Cables for a robot's elbow motor pass round the front corner of a cast gear case. We want that corner covered, so that they lie against something smooth.

Take the case's side face and front face, which meet at 90°, and its underside as datums.
- The side face is 120 mm long, measured back from the front face, and 161 mm high, with its top and bottom edges rounded to 14 mm. The edge between the faces is rounded to 10 mm or more.
- The side face has two M6 threads, 50 mm behind the front face, at heights of 21 and 139 mm.
- On the front, a round nose begins 110 mm in from the side face. Keep off it.

The cables only lean on the cover, but the elbow swings at 90°/s all day, and fitters grab whatever sticks out. Dust and oil mist. Quantity: 400 a year.

One bend in a sheet covers both faces. I laser-cut it from 3 mm DC01, which folds without cracking, and powder coat it black. 

The sheet is 152 mm high, from 9 to 161 mm above the case's underside. It lies flat on the side face between the rounded edges, and stands free over them for 5 mm at the bottom and 14 mm at the top. Both screws bear on the flat part. It runs back 116 mm, inside the 120 available. The front leg ends 104 mm in from the side face, 6 mm before the nose.

The bend has an inner radius of 4.5 mm, so the case's rounder edge does not touch it, and an outer radius of 7.5 mm for the cables. The front leg is drawn 0.5 mm off the casting, so that the side face alone decides how the plate sits. Over 104 mm, half a degree of bend moves the leg's end by 0.9 mm, so the drawing must ask for 90 to 91°: an error in the bend then only opens the gap, to about 2.3 mm at the end.

The two holes are 7 mm for M6, which leaves some room for the bend's tolerance. Tumbling breaks the edges that cables and hands touch.

CAD program (OpenSCAD, mm):

```openscad
// Cable plate, in the elbow's coordinates: the case's side face is y = -214, its front face x = 240 and its underside z = 121.

$fn = 96;

SHEET = 3;
WIDE_HOLE = 7;
CASE_FRONT = 240;
CABLE_PLATE = [[124, -215.5], [CASE_FRONT + 2, -215.5], [CASE_FRONT + 2, -110]];
CABLE_PLATE_Z = [130, 282];
CABLE_PLATE_SCREWS = [[190, 142], [190, 260]];
eps = 0.01;

// The area on the inner side of a bend of radius r, reaching past the sheet's ends by over.
module within_bend(path, r, t, over = 0) {
    centre = path[1] + [-2 * t, 2 * t];
    left = path[0].x - over;
    back = path[2].y + over;
    hull() {
        translate(centre) circle(r);
        polygon([[left, centre.y - r], [centre.x + r, back], [left, back]]);
    }
}

// Bent sheet along a middle line; the inner radius of its bend is 1.5 thicknesses.
module strap(path, start, end, t = SHEET) {
    translate([0, 0, start])
        linear_extrude(end - start)
            difference() {
                within_bend(path, 2.5 * t, t);
                within_bend(path, 1.5 * t, t, eps);
            }
}

// Holes along y, at places in x and z.
module holes(d, start, end, places) {
    for (at = places)
        translate([at.x, start, at.y])
            rotate([-90, 0, 0])
                cylinder(d = d, h = end - start);
}

difference() {
    strap(CABLE_PLATE, CABLE_PLATE_Z[0], CABLE_PLATE_Z[1]);
    holes(WIDE_HOLE, -230, -200, CABLE_PLATE_SCREWS);
}
```
